This rail joins the two right-hand legs of a toy workbench under the worktop and carries the vise. Quantity: 10,000 a year.

Datum: the worktop's underside, midway between the legs, in the plane of their outer edges. Y is to the back, X outward.

- Legs: 18 mm thick, centred at Y ±110, glued to the rail.
- Worktop: located by two 6 x 25 dowels at X 3, Y ±90, which enter it by 7.5 mm.
- Fixed jaw: 20 mm thick, its back at X 12, with pilots for two 3.5 x 30 countersunk screws.
- Vise spindle: 17.5 mm over its thread, at Y -22, 19 mm down. At the same height, the jaw's screws are 22 mm and two sliding 8 mm rods 40 mm to either side.
- A 25 mm hexagon nut behind the front leg, its axis at X -19, 18 mm down, mustn't turn.

A child may lean 200 N on the worktop right above the rail.

Beech, planed and drilled in a jig, with the grain along the rail. It is 18 mm thick: 12 mm out to the jaw and 6 mm in past the legs' edges. That inner face stops 0.5 mm from the nut's flat, so the nut can't turn. Rebates 6 mm deep at both ends take the legs and give each a seat 17.5 mm wide and 32 mm high for the glue.

The spindle runs in an 18.5 mm hole and the rods in 9 mm holes, all with play, because the jaw does the guiding. The jaw's screws are countersunk from the inner face and bite 12 mm. Dowel holes are 19 mm deep for 17.5 mm of dowel.

The rail is 32 mm high. The spindle's hole leaves 9.75 mm above it and 3.75 mm below. With 200 N right over the hole the bending moment is 9.6 N m, and the lower edge sees about 6 MPa, which beech bears easily.

The part in CadQuery (millimetres):

```python
"""Vise rail."""

import cadquery as cq

RUN = 0.5
EASE = 1
JAW_SCREW = (3.5, 30, 2.5, 3.8, 7.4)
WOOD_DOWEL_D = 6  # diameter, and the drill's
DOWEL_HOLE_RAIL = 19
DOWEL_Y = (-90, 90)
TRAY_W = 202
LEG_T = 18
LEG_Y, FACE_Y = (TRAY_W + LEG_T) / 2, TRAY_W / 2 + LEG_T
SIDE_H = 32
SIDE_T = 18
LEG_REBATE = 6
TOP_HOLES_Y = -22
VISE_Y, SPINDLE_UP = TOP_HOLES_Y, 13
GUIDE_D = 8
GUIDE_AT = 40
JAW_SCREW_AT = 22
SPINDLE_D = 18


def make_side_rail():
    """Its inner face lies toward -x, and keeps the nut behind the front leg from turning.

    x = 0 is the middle of the rail's thickness, 3 mm outward of the legs' outer edges (X 3 in the brief).
    """
    rail = (
        cq.Workplane("XZ")
        .center(0, -SIDE_H / 2)
        .rect(SIDE_T, SIDE_H)
        .extrude(FACE_Y - RUN, both=True)
        .edges("|Y")
        .fillet(EASE)
    )
    rebates = (  # the legs are glued in these rebates
        cq.Workplane("XY", origin=(0, 0, -SIDE_H))
        .pushPoints([(-SIDE_T / 2, -LEG_Y), (-SIDE_T / 2, LEG_Y)])
        .box(2 * LEG_REBATE, LEG_T, SIDE_H, centered=(True, True, False))
    )
    return (
        rail.cut(rebates)
        .copyWorkplane(cq.Workplane("XY"))
        .pushPoints([(0, y) for y in DOWEL_Y])
        .hole(WOOD_DOWEL_D, DOWEL_HOLE_RAIL)
    )


inner_face = cq.Plane(
    origin=(-SIDE_T / 2, VISE_Y, SPINDLE_UP - SIDE_H), xDir=(0, 0, 1), normal=(-1, 0, 0)
)

result = (
    make_side_rail()
    .copyWorkplane(cq.Workplane(inner_face))
    .pushPoints([(0, 0)])
    .hole(SPINDLE_D + RUN)
    .pushPoints([(0, -GUIDE_AT), (0, GUIDE_AT)])
    .hole(GUIDE_D + 2 * RUN)
    .pushPoints([(0, -JAW_SCREW_AT), (0, JAW_SCREW_AT)])
    .cskHole(JAW_SCREW[3], JAW_SCREW[4], 90)
)
```
